A direct-drive propeller motor needs its shaft. Depths run down from the top face of the aluminium rotor, which has a 2 mm bore, 2.8 mm long. The shaft must end flush with that face and grip the bore without a key.

Below the rotor it runs in two ball bearings of 2 mm bore: one from 2.8 to 5.3 mm down, the other from 8.5 to 11.0. The propeller lifts the rotor with up to 1.3 N, so a DIN 6799 size 1.5 retaining ring, 0.4 mm thick, has to hold the shaft just under the lower bearing, with hardly any end play. There is free space to 14 mm down.

It turns at up to 12,000 rpm with 11 mN m, in outdoor air. Total need: 400,000 a year, four per craft.

The shaft has to stay round and rust-free in two tiny bearings, so I use 420 stainless, hardened and ground to 2.00 mm. At 400,000 a year it is cut from wire and pointed in one blow. Only the ring's groove needs a lathe, and it is cut before hardening.

It is 12.4 mm long. The top 2.8 mm is ground to 2.02 mm, and that 0.02 mm of interference grips the rotor; below it the full bearing length stays at 2.00. The groove is 1.5 mm across and 0.5 mm wide, from 10.95 to 11.45 mm down. With a 0.4 mm ring in it, 0.05 mm of end play is left under the lower bearing. Almost 1 mm of shaft remains beyond the groove to back the ring. Both ends have 0.15 mm chamfers, so they enter bearings and bore without scraping.

CAD program (build123d, mm):

```python
"""Motor shaft. z runs up, and the top face of the aluminium rotor (BELL_TOP) lies at z = 10.4, so a depth d below that face is at z = 10.4 - d.
Pressed in against a flat anvil, flush with that face, which sets the end play. The finished rotor is then balanced with putty."""

import math
from build123d import *

TUBE_H = 7
MF52 = (2, 5, 2.5, 6.2, 0.6)  # bore, outside, width, flange and its width
BELL_TOP = 10.4
SHAFT_D, SHAFT_END, SHAFT_TIP, SHAFT_PRESS, CLIP_GROOVE = 2, -2, 0.15, 0.02, (1.5, 0.5)
NOSE_END, CLIP_Z = TUBE_H + MF52[4], -MF52[4] - 0.45


def oblong(x0, x1, y0, y1, radius=0):
    return [(x0, y0, radius), (x1, y0, radius), (x1, y1, radius), (x0, y1, radius)]


def outline(points, inset=0.0):
    """A sketch through the corners (x, y) or (x, y, radius), moved inward by inset."""
    if sum(a[0] * b[1] - a[1] * b[0] for a, b in zip(points, [*points[1:], points[0]])) < 0:
        points = points[::-1]
    corners = []
    for k, p in enumerate(points):
        here = Vector(*p[:2])
        come, go = (here - Vector(*points[k - 1][:2])).normalized(), (Vector(*points[(k + 1) % len(points)][:2]) - here).normalized()
        left = Vector(-come.Y - go.Y, come.X + go.X) / (1 + come.dot(go))
        turn = math.atan2(come.cross(go).Z, come.dot(go))
        radius = max(p[2] - math.copysign(1, turn) * inset, 0.2) if len(p) > 2 and p[2] else 0
        here, reach = here + left * inset, radius * abs(math.tan(turn / 2))
        middle = here + left.normalized() * math.copysign(radius / math.cos(turn / 2) - radius, turn)
        corners.append((here - come * reach, middle, here + go * reach) if radius else (here,))
    edges = []
    for corner, following in zip(corners, [*corners[1:], corners[0]]):
        edges += [Edge.make_three_point_arc(*corner)] if len(corner) > 1 else []
        edges.append(Edge.make_line(corner[-1], following[0]))
    return Face(Wire(edges))


def turned(profile, mode=Mode.ADD):
    """Revolves a profile of (radius, z) about the z axis."""
    return revolve(Plane.XZ * outline(profile), Axis.Z, mode=mode)


r, seat = SHAFT_D / 2, (SHAFT_D + SHAFT_PRESS) / 2
with BuildPart() as part:
    turned([(0, SHAFT_END), (r - SHAFT_TIP, SHAFT_END), (r, SHAFT_END + SHAFT_TIP), (r, NOSE_END), (seat, NOSE_END), (seat, BELL_TOP - SHAFT_TIP), (seat - SHAFT_TIP, BELL_TOP), (0, BELL_TOP)])
    turned(oblong(CLIP_GROOVE[0] / 2, SHAFT_D, CLIP_Z, CLIP_Z + CLIP_GROOVE[1]), Mode.SUBTRACT)

result = part.part
```
